A closed drive housing holds a reducer and, behind it, a 750 W servo motor. This part joins the motor to the housing, in line with the reducer, and must carry the motor's heat away.

Datum: drive axis; z backward, y up.

- Housing: seat at z 142 round a 94 mm square opening, in a recess 100 mm wide, from y -68 to 62, with a bottom radius of 56 about y -12 and 9 mm corners. M5 threads at (±43, 55), (0, -56).
- Reducer: 70 mm spigot, up to z 146.
- Motor: 80 mm square, face at z 152, 70 mm pilot 3 mm long, four 5.5 mm holes on 90 mm at 45°.
- Cables pass at x 25, above y 41.
- Motor: 2.9 kg, up to 5 N m.
- It goes in after the reducer is screwed down.
- 450 a year.

Heat and alignment decide this part. Between seat and motor face there are 10 mm, and I fill them with solid 6061, left bare so that metal touches metal. The outline follows the recess with 0.5 mm of play. Most heat crosses above and below the opening, where the contact is 14.5 mm and up to 20.5 mm wide; the sides give only 2.5 mm.

A single 70 H7 bore takes both the reducer's spigot and the motor's pilot, so the two centre on each other and not on the housing. They leave 3 mm between them.

The motor's four holes are threaded M5 right through, and three clearance holes take the screws into the housing. A 22 mm wide notch at the top lets the cables by, with about 11 mm of metal left to the bore.

Motor face, bore, holes and outline are milled in one set-up; then the plate is turned over and faced to thickness.

The model, in OpenSCAD:

```openscad
// Motor plate. Goes in after the reducer's screws, centres the motor on the reducer, and leads the motor's heat into the housing.

$fn = 180;
eps = 0.01;

SHOULDER_R = 136;
CLEAR_M5 = 5.5;
LEAD_IN = 0.5;
CHANNEL = [[111, 110], [90, 57]];
HOUSING_W = 126;
HOUSING_H = 150;
ARC_Y = (HOUSING_W - HOUSING_H) / 2;  // centre of the round bottom
MOTOR_PLATE_Z = 142;
MOTOR_PLATE_W = 99;
MOTOR_PLATE_TOP = 61.5;
MOTOR_PLATE_R = 55.5;
MOTOR_PLATE_ROUND = 8.5;
MOTOR_PLATE_SCREWS = [[-43, 55], [43, 55], [0, -56]];
CABLE_NOTCH_Y = 51;  // centre of the notch's round end
CABLE_NOTCH_W = 22;  // the notch carries on the cable groove in the housing
GROOVE_X = SHOULDER_R - CHANNEL[0][0];
SERVO_Z = 152;
SERVO_PILOT = 70;
SERVO_PCD = 90;

thickness = SERVO_Z - MOTOR_PLATE_Z;

module slot(a, b, width) {
    hull() {
        translate(a) circle(d = width);
        translate(b) circle(d = width);
    }
}

module motor_plate_outline() {
    x = MOTOR_PLATE_W / 2;
    bottom = ARC_Y - MOTOR_PLATE_R;
    offset(r = MOTOR_PLATE_ROUND) offset(delta = -MOTOR_PLATE_ROUND)
        intersection() {
            translate([-x, bottom - 1])
                square([2 * x, MOTOR_PLATE_TOP - bottom + 1]);
            union() {
                translate([0, ARC_Y]) circle(r = MOTOR_PLATE_R);
                translate([-x - 1, ARC_Y])
                    square([2 * x + 2, MOTOR_PLATE_TOP - ARC_Y + 1]);
            }
        }
}

module motor_plate_blank() {
    difference() {
        motor_plate_outline();
        slot([GROOVE_X, CABLE_NOTCH_Y], [GROOVE_X, HOUSING_H], CABLE_NOTCH_W);
    }
}

module hole(d) {
    translate([0, 0, -eps]) cylinder(d = d, h = thickness + 2 * eps);
}

// Through hole with a chamfer at both ends
module pilot_hole() {
    r = SERVO_PILOT / 2;
    rotate_extrude()
        polygon([
            [0, -eps],
            [r + LEAD_IN + eps, -eps],
            [r, LEAD_IN],
            [r, thickness - LEAD_IN],
            [r + LEAD_IN + eps, thickness + eps],
            [0, thickness + eps]
        ]);
}

translate([0, 0, MOTOR_PLATE_Z])
    difference() {
        linear_extrude(height = thickness) motor_plate_blank();
        pilot_hole();  // H7
        for (k = [0:3])
            rotate([0, 0, 45 + 90 * k])
                translate([SERVO_PCD / 2, 0, 0]) hole(5);
        for (p = MOTOR_PLATE_SCREWS)
            translate(p) hole(CLEAR_M5);
    }
```
